The control panel in our assembly machine's cabinet is a 4.76 mm steel plate carrying about 35 kg with its devices. It hangs in front of two horizontal rails of 38.1 mm square tube, with 3 mm walls and 4.5 mm corner radii. I need the piece that joins plate to rail at each of the plate's four corners.

Taking one rail's centreline as datum, the fixing points lie on it, 380 mm either side of the middle. The other rail is 568.4 mm above. At each point the plate has a 6.6 mm hole for an M6 screw, 12 mm long under its head and put in from the front. Nobody can reach inside the closed tube. The frame is welded and powder coated, and the plate must come off for repair. 48 a year.

The rail's 3 mm wall would give an M6 screw only three turns of thread, and no nut can be held behind it. So a small pad of S235 is welded to the rail and carries the thread.

The screw passes 4.76 mm of plate and reaches 7.2 mm further. A 7.94 mm pad uses all of that, and the screw stops short of the tube. A quarter of 35 kg is 86 N, which is little for an M6.

The pad is 25 mm square. The flat of the tube between its corner radii is 38.1 - 9 = 29.1 mm, so 2 mm is left above and below for the weld. The corners have 3 mm radii.

It is laser cut from plate and tapped right through. Its face and thread are masked when the frame is coated, so that the screw still turns in and the plate sits flat.

The model, in build123d:

```python
"""Backplate pad."""

from build123d import *

Z = Vector(0, 0, 1)
PAD_W = 25
PAD_T = 7.94


def round_bar(d, points, way, length, mode=Mode.ADD):
    with Locations(*(Plane(Vector(p), z_dir=way) for p in points)):
        Cylinder(d / 2, length, align=(Align.CENTER, Align.CENTER, Align.MIN), mode=mode)


def drill(d, points, way, depth):
    round_bar(d, points, way, depth, Mode.SUBTRACT)


def slab(width, depth, radius, plane, thickness, mode=Mode.ADD):
    with BuildSketch(plane) as sketch:
        RectangleRounded(width, depth, radius)
    extrude(sketch.sketch, thickness, mode=mode)


ORIGIN = [Vector()]
m = 6

with BuildPart() as part:
    slab(PAD_W, PAD_W, 3, Plane.XY, PAD_T)
    drill(m, ORIGIN, Z, PAD_T)

result = part.part
```
